Two identical shafts, meeting at right angles in a robot's wrist, carry the tool drive round the corner at up to 5,000 rpm and 1.44 N m; with 600 robots a year that makes 1,200. Measured along each shaft from the point where the axes cross, a mitre gear of 15 mm pitch radius with an 8 mm keyed bore fills 12 to 25 mm, ball bearings of 10 × 22 × 6 mm start at 27 and 49 mm, and a 10 mm lip seal runs from 35 to 39 mm. Beyond the outer bearing sits either a belt pulley, from 55 to 68 mm, or a reducer hub whose blind bore ends at 70 mm, both bored 8 mm and keyed; all keys are 3 × 3 × 10 mm, and the gear pushes outward.

One shaft has to serve both places, so its outer end suits pulley and hub alike: 8 mm thick, and ending at 69 mm, 1 mm short of the blind bore. It is turned from C45 with two milled key seats.

The middle is a single 10.004 mm diameter from 27 to 54.8 mm, ground in one pass for both bearings and the seal. It stops 0.2 mm inside the outer bearing's face, so a pulley can rest on the bearing's ring. A 13 mm collar between 25 and 27 mm passes the gear's thrust to the inner bearing.

The key seats are the weakest sections. Their floors lie 2.2 mm from the axis, which leaves a full circle of 6.2 mm. Even that alone sees only 16 × 1,440 / (π × 6.2³) = 31 MPa in torsion at the peak, low for C45, so strength asks for no hardening. The seal does: at 5,000 rpm its lip rubs at π × 10 × 5,000 / 60,000 = 2.6 m/s, which calls for 45 HRC or more, and it would wear a groove into soft C45. The middle must therefore be induction hardened from 34 to 40 mm, to 50 to 55 HRC, before it is ground.

The model, in CadQuery:

```python
"""Mitre shaft."""

import cadquery as cq

LEAD_IN = 0.5
SHAFT_PLAY = 0.02
SMALL_BEARING_GRIP = 0.004

WRIST_HALF = 42.5
SHAFT_BEARING = (10, 22, 6)
HUB_INSIDE = 15.5
HUB_OUTSIDE = 12.5
MITRE_BACK = 25
SHAFT_END, SHAFT_COLLAR, SHAFT_ENDS, SHAFT_KEYS, SMALL_KEY = 8, 13, (12, 69), (18.5, 62), (10, 3, 2.2)  # key: length, width, floor over the axis


def shaft_profile():
    """z counts from the wrist centre. The collar takes the mitre gear's thrust to the inner bearing."""
    (start, end), tip, seat, collar = SHAFT_ENDS, (SHAFT_END - SHAFT_PLAY) / 2, (SHAFT_BEARING[0] + SMALL_BEARING_GRIP) / 2, SHAFT_COLLAR / 2
    inner, outer = WRIST_HALF - HUB_INSIDE, WRIST_HALF + HUB_OUTSIDE - 0.2
    return [(0, start), (tip - LEAD_IN, start), (tip, start + LEAD_IN), (tip, MITRE_BACK), (collar, MITRE_BACK), (collar, inner), (seat, inner), (seat, outer - LEAD_IN), (seat - LEAD_IN, outer), (tip, outer), (tip, end - LEAD_IN), (tip - LEAD_IN, end), (0, end)]


key_seats = (
    cq.Workplane("YZ", origin=(SMALL_KEY[2], 0, 0))
    .pushPoints([(0, level) for level in SHAFT_KEYS])
    .slot2D(SMALL_KEY[0], SMALL_KEY[1], 90)
    .extrude(SHAFT_END / 2)
)

result = (
    cq.Workplane("XZ")
    .polyline(shaft_profile())
    .close()
    .revolve(360, (0, 0, 0), (0, 1, 0))
    .cut(key_seats)
)
```
